On each side of a breaker hammer's steel housing, a hose fitting comes out through a window and turns sideways. Stones strike it from below and from the front when the hammer is pushed into a pile. We want a guard welded to the housing beside each window, 120 a year, the same piece left and right.

Datum is the window's centre, on a flat wall 10 mm thick. The window is 85 mm wide and 160 mm high. The fitting's centre is 40 mm below the datum, and at its highest it stands 54 mm off the wall. With its hose end it reaches 150 mm behind the datum; the wall is flat for about 127 mm that way. The hose leaves toward the rear and then climbs, so the rear and the top must stay open. Keep 20 mm clear of the window for the weld. A spanner must still reach in.

Assume a shove of 20 kN along the wall, at the guard's outer edge.

Two sides need cover and two must stay open, which makes an L. A closed ring would trap the hose and the spanner.

I cut a strip of 15 mm S355, 60 mm wide, bend it once and weld it to the wall on edge. At 60 mm it stands 6 mm higher than the fitting, so wherever the strip runs, a stone meets the guard first. One leg runs under the window and measures 215 mm over the outside. The other runs up its front side past the fitting and measures 170 mm.

The lower leg is the longer one, because the hose end reaches far back. At 170 mm, like the other, it would end 78 mm behind the datum, and stones from below would reach the last 72 mm of the fitting. At 215 mm it ends 123 mm behind. That is as far as the flat wall allows, and it leaves 27 mm of the hose end's sleeve open.

The bend is strong by its shape. A shove of 20 kN at 60 mm is 1.2 kN·m, and in the L one leg always stands along the push. When the bend is struck, that leg, 15 mm thick and 170 mm deep, sees about 17 MPa.

A shove across a leg's free end is another matter, and it sets the thickness. The other leg is too far off to help, and the corner of a 10 mm strip would fold at 355 MPa × (10 mm)² / 2, about 18 kN, short of the 20 kN. At 15 mm it folds at 355 MPa × (15 mm)² / 2, about 40 kN, twice the shove. Gussets at the free ends would hold a 10 mm strip too, but they taper away from the wall, and one piece would no longer serve left and right.

The bend is wide, 50 mm inside, so the plate forms without cracking and stones glance off the corner. The long edges are broken where the hose may rub.

The model, in CadQuery:

```python
"""Hose guard.

The origin lies 82 mm ahead of the window's centre and 107 mm below it, just outside the legs' inner faces.
x points to the front and y up. The wall lies at z = 0 on the right side of the housing, and at z = 60 on the left.
"""

import cadquery as cq

EDGE_BREAK = 0.5  # cut edges that a hand meets are ground off at 45 degrees before welding and paint, and small cut pieces are tumbled
GUARD = ((215, 170), 50, 15, 60)  # lower and front leg over the outside, radius inside the bend, thick, high
INNER_FACE = 5  # from the origin toward the window: the lower leg keeps 22 mm clear of it for the weld


def guard_section():
    (lower, front), radius, thick, _ = GUARD
    outer = thick - INNER_FACE
    bend = INNER_FACE + radius  # the bend's centre lies at (-bend, bend)
    return (
        cq.Workplane("XY")
        .moveTo(outer - lower, -outer)
        .lineTo(-bend, -outer)
        .tangentArcPoint((outer, bend), relative=False)
        .lineTo(outer, front - outer)
        .lineTo(-INNER_FACE, front - outer)
        .lineTo(-INNER_FACE, bend)
        .tangentArcPoint((-bend, INNER_FACE), relative=False)
        .lineTo(outer - lower, INNER_FACE)
        .close()
    )


result = guard_section().extrude(GUARD[3]).faces("|Z").edges().chamfer(EDGE_BREAK)
```
